- Job: keeps a lander's foot in place on its drop-off ballast, then lets the foot rise off freely.
- Datum: the ballast's top face.
- Ballast: painted mild steel plate, 31.75 mm thick, with a 14 mm through hole that opens below into a cone 28 mm wide and 7 mm deep. Nothing may stand out below the plate.
- Foot: 6.35 mm titanium plate resting on the datum, with a slot 18 mm wide and 24 mm long centred on the hole.
- Load: 1.1 kN sideways from the foot, on a deck rolling 20°.
- Motion: the foot lifts straight off, perhaps slightly tilted, after a year in sea water. It must not jam.
- The pin stays on the seabed with the ballast.
- Six a year.

The pin is left behind and joins mild steel, so it is turned from mild steel bar and plug-welded from below. Bare steel rusts fast beside titanium, and rust swells, so the pin is painted together with the ballast, after welding: paint on the shank would fill its play in the hole and spoil the weld. Its 13.9 mm shank has 0.1 mm of play in the hole. A shoulder at 28 mm sets the height, so the shank ends 3.75 mm above the plate's underside and the cone has room for the weld.

Above the plate the pin is 15.9 mm in diameter, which leaves about 1 mm each side across the slot. It stands 57 mm high, and the last 15 mm taper to 8 mm so that a foot finds it when the lander is set down.

The play can leave the shank held by its weld alone, 24.75 mm below the plate's top. With 1.1 kN at the foot's upper face, 6.35 mm up, the lever is then 31.1 mm, and the shank bends at 34,210 / 264 = 130 MPa at most, where mild steel yields at 235 MPa. Strength therefore does not set the diameter; a loose fit in the slot does.

The part in OpenSCAD (millimetres):

```openscad
// Guide pin, upright. z = 0 is the shank's lower end; the ballast's top face is at z = 28.

$fn = 96;

GUIDE_D = 15.875;
GUIDE_FIT = 14;
GUIDE_L = 85;
GUIDE_SUNK = 28;
GUIDE_PROFILE = [
    [0, 0],
    [GUIDE_FIT / 2 - 0.5, 0],
    [GUIDE_FIT / 2 - 0.05, 1.5],
    [GUIDE_FIT / 2 - 0.05, GUIDE_SUNK],
    [GUIDE_D / 2, GUIDE_SUNK],
    [GUIDE_D / 2, GUIDE_L - 15],
    [4, GUIDE_L],
    [0, GUIDE_L]
];  // 0.1 of play; its shoulder sets its height

module guide_pin() {
    rotate_extrude()
        polygon(GUIDE_PROFILE);
}

guide_pin();
```
